A soldering machine's bridge stands on two uprights; this is the left one. Datum: its inner face, its front edge (y) and the bench (z).
- Base side, z 20 to 135: slots for M6 nuts at z = 42 and 117; 6 mm pin holes at (y 30, z 28) and (60, 98).
- Beam end, y 2 to 90, z 470 to 562: M6 threads at y = 31 and 80, z = 478 and 554; pin holes at y = 22, same heights. Pin spacing may stray 0.12.
- Inner face: M4 buffer at (7, 516).
- Front: M3 for a cover, 23 out, z = 492 and 540; M3 for a sensor, 14.5 out, z = 508 and 515.
- Outer face: hood bracket, M5 at y = 20 and 70, z = 145.
- Rear: four cable clips, M4. Top: a cap on two M4 screws.
- A hood rail passes 35 out.
- Load: 280 N sideways at z = 516, half of the push when the carriage hits its buffer. 300 a year.

Everything bolts to flat sides of one tall, constant section, so an extrusion in 6063 suits, sawn to 542 mm and drilled in a jig. It is 30 x 90: deep enough for the beam's end, and 5 mm clear of the hood's rail.

The inner wall is 6 thick, because it takes the bolts, pins and buffer. The outer one is 5, with 11 mm holes through which the M6 bolts are put in and tightened against the inner wall.

At the upper base bolts the sideways push gives 280 x 399 = 112 N m. With the holes taken off, the section modulus is about 8,000 mm3, so the stress is about 14 MPa. Stiffness and threads set the walls, not strength.

Each joint has a pressed 6 mm dowel above and a 4 mm hole below, for the shank of a diamond pin, which takes up the stray spacing. Two channels in the middle web take the top cap's M4 screws.

The model, in FreeCAD:

```python
"""Left column."""

import FreeCAD as App
import Part
from FreeCAD import Vector

UP = Vector(0, 0, 1)
FRONT = Vector(0, -1, 0)
REAR = Vector(0, 1, 0)
CORE = {3: 2.5, 4: 3.3, 5: 4.2, 6: 5, 8: 6.8}
CLEAR = {3: 3.4, 4: 4.5, 5: 5.5, 6: 6.6, 8: 9}
HEAD_BORE = {3: 6, 4: 8, 5: 10, 6: 11}
EDGE_BREAK = 0.25  # on the open cut edges of sheets and profiles too long for the tumbler, which are brushed
PRESS_BORE = {3: 2.98, 4: 3.98, 6: 5.98, 12: 11.98}


def pair(half, middle=0):
    return (middle - half, middle + half)


def grid(xs, ys, zs):
    """Every point with one of these x, y and z."""
    xs, ys, zs = (v if isinstance(v, tuple) else (v,) for v in (xs, ys, zs))
    return [(x, y, z) for x in xs for y in ys for z in zs]


BASE_X = 310
BASE_LOW = 20
SLOT_Z = (42, 117)
SENSOR_HOLES = grid(-10.5, 0, pair(3.5))


def shifted(points, x=0, y=0, z=0):
    return [(a + x, b + y, c + z) for a, b, c in points]


BEAM_Z = 516
BEAM_H = 92
COLUMN_W, COLUMN_D, COLUMN_WALL, COLUMN_BOLT_Y, COLUMN_PORT_X = 30, 90, 6, (15, 75), (10, 21)
BEAM_PORTS = grid(0, (31, 80), pair(38))
COLUMN_DOWELS, BEAM_DOWELS, COLUMN_CLIPS = [(0, 30, 28), (0, 60, 98)], grid(0, 22, pair(38)), grid(-22, COLUMN_D, (130, 285, 440, 530))
COLUMN_JOINTS = (COLUMN_DOWELS, shifted(BEAM_DOWELS, z=BEAM_Z))
DIAMOND_SHANK = 4
X_BUFFER_Y = 7
X_SENSOR = (-314, 0, -4.5)
X_CAP_SCREW_X = 333
X_CAP_SCREW_Z = pair(24)
HOOD_LOW = 167
BRACKET_SCREW_Y = pair(25)
BRACKET_SCREW_Z = -22


def block(xs, ys, zs, radius=0):
    """A box between these limits, with its upright edges rounded."""
    box = Part.makeBox(abs(xs[1] - xs[0]), abs(ys[1] - ys[0]), abs(zs[1] - zs[0]), Vector(min(xs), min(ys), min(zs)))
    if radius:
        box = box.makeFillet(radius, [e for e in box.Edges if e.BoundBox.ZLength > 1])
    return box


def holes(points, way, d, depth):
    """Plain holes in the face that looks along way."""
    return [Part.makeCylinder(d / 2, depth, Vector(*p), way * -1) for p in points]


def tapped(points, way, m, depth):
    return holes(points, way, m, depth)


def deburred(points, way, d, depth):
    """Holes in the outer side that a finger meets, with a broken rim."""
    # the cone's seam looks to the front, where a groove crosses some of the rims
    turn = App.Rotation(Vector(1, 0, 0), -90) * App.Rotation(Vector(0, 1, 0), 90)
    rims = []
    for p in points:
        rim = Part.makeCone(d / 2 + EDGE_BREAK, d / 2 - EDGE_BREAK, 2 * EDGE_BREAK)
        rim.Placement = App.Placement(Vector(*p), turn)
        rims.append(rim)
    return holes(points, way, d, depth) + rims


def screw_port(port, m, angle, zs):
    """C-shaped channel in a profile's section, open by 67 degrees toward this angle."""
    x, y = port
    channel = Part.makeCylinder(CORE[m] / 2, zs[1] - zs[0], Vector(x, y, zs[0]))
    throat = block((x, x + 1.25 * m), pair(0.55 * CORE[m] / 2, y), zs)
    return [s.rotated(Vector(x, y, 0), UP, angle) for s in (channel, throat)]


side = -1

top, inner, outer = BEAM_Z + BEAM_H / 2, Vector(-side, 0, 0), Vector(side, 0, 0)
length = (BASE_LOW, top)
ports = [(side * x, COLUMN_D / 2) for x in COLUMN_PORT_X]
port_angles = (side * 90, side * -90)
bolts = grid(0, COLUMN_BOLT_Y, SLOT_Z) + shifted(BEAM_PORTS, z=BEAM_Z)

# profile
post = block((0, side * COLUMN_W), (0, COLUMN_D), length, 1)
tools = []
for room in ((4, 41), (49, 86)):
    tools.append(block((side * COLUMN_WALL, side * (COLUMN_W - 5)), room, length, 0.5))
for y in pair(20, COLUMN_D / 2):
    tools.append(block((side * (COLUMN_W - 0.6), side * COLUMN_W), pair(1, y), length))
for port, angle in zip(ports, port_angles):
    tools += screw_port(port, 4, angle, length)
for tool in tools:
    post = post.cut(tool)
post = post.removeSplitter()

foot = min(post.Faces, key=lambda f: f.CenterOfMass.z)
head = max(post.Faces, key=lambda f: f.CenterOfMass.z)
post = post.makeChamfer(EDGE_BREAK, foot.Edges + head.OuterWire.Edges)  # its foot stays open

# holes
tools = holes(bolts, inner, CLEAR[6], COLUMN_WALL)
tools += deburred(shifted(bolts, side * COLUMN_W), outer, HEAD_BORE[6], 5)
for diamond, dowel in COLUMN_JOINTS:
    tools += holes([diamond], inner, PRESS_BORE[DIAMOND_SHANK], COLUMN_WALL)
    tools += holes([dowel], inner, PRESS_BORE[6], COLUMN_WALL)
tools += tapped([(0, X_BUFFER_Y, BEAM_Z)], inner, 4, COLUMN_WALL)
tools += tapped(shifted(grid(0, BRACKET_SCREW_Y, BRACKET_SCREW_Z), side * COLUMN_W, COLUMN_D / 2, HOOD_LOW), outer, 5, 5)
for (x, y), angle in zip(ports, port_angles):
    thread = Part.makeCylinder(4 / 2, 10, Vector(x, y, top - 10))
    tools.append(thread.rotated(Vector(x, y, 0), UP, angle))
tools += tapped(shifted(grid(side * (X_CAP_SCREW_X - BASE_X), 0, X_CAP_SCREW_Z), z=BEAM_Z), FRONT, 3, 4)
tools += tapped(shifted(shifted(SENSOR_HOLES, *X_SENSOR), BASE_X, 0, BEAM_Z), FRONT, 3, 4)
tools += tapped(COLUMN_CLIPS, REAR, 4, 4)
for tool in tools:
    post = post.cut(tool)

result = post.removeSplitter()
Part.show(result)
```
